A cable receptacle is fixed in a motor's cast roof from inside, where no spanner can reach once its lead is attached. Four M3 × 12 screws come in from outside and need threads behind the receptacle's flange.

- Flange: 38 mm square, corners R4, 3 mm thick, with four holes on a 29.4 mm square about the receptacle's axis.
- Roof and seal in front of the flange take 5.1 mm of the screws' length.
- The receptacle's shell, 30.75 mm in diameter, passes through the middle.
- A rubber boot on the shell begins 3 mm behind the flange and must not be pushed back.
- The threads must stand repeated plugging and the pull of a heavy cable.

Volume: 2,500 a year.

One plate with four tapped holes replaces four loose nuts that somebody would have to hold inside the housing. Once the first screw has caught, the other threads are in line.

The outline copies the flange, 38 mm square with R4 corners, so the plate needs no more room than the flange does. The middle opening is 31.25 mm, which slides over the shell with 0.25 mm all round and leaves 3.4 mm of steel at the middle of each side.

Thickness is 2.5 mm: five full turns of M3, and 0.5 mm free in front of the boot. The screws pass 5.1 + 3 + 2.5 = 10.6 mm, so a 12 mm screw uses the whole thread.

Mild steel holds these threads better than aluminium would. The plate is laser-cut, tapped and zinc-plated.

The model, in build123d:

```python
"""Nut plate."""

import math
from build123d import *

DIAGONALS = (45, 135, 225, 315)
RECEPTACLE_D = 31.75
RECEPTACLE_FLANGE = 38
RECEPTACLE_PITCH = 29.4


def polar(r, angle):
    return r * math.cos(math.radians(angle)), r * math.sin(math.radians(angle))


RECEPTACLE_SCREWS = [polar(RECEPTACLE_PITCH / math.sqrt(2), a) for a in DIAGONALS]
RECEPTACLE_BACK_D = RECEPTACLE_D - 1
NUT_PLATE_T = 2.5


def receptacle_flange(bore, hole):
    with BuildSketch() as flange:
        RectangleRounded(RECEPTACLE_FLANGE, RECEPTACLE_FLANGE, 4)
        Circle(bore / 2, mode=Mode.SUBTRACT)
        with Locations(*RECEPTACLE_SCREWS):
            Circle(hole / 2, mode=Mode.SUBTRACT)
    return flange.sketch


with BuildPart() as plate:
    extrude(receptacle_flange(RECEPTACLE_BACK_D + 0.5, 3), NUT_PLATE_T)

result = plate.part
```
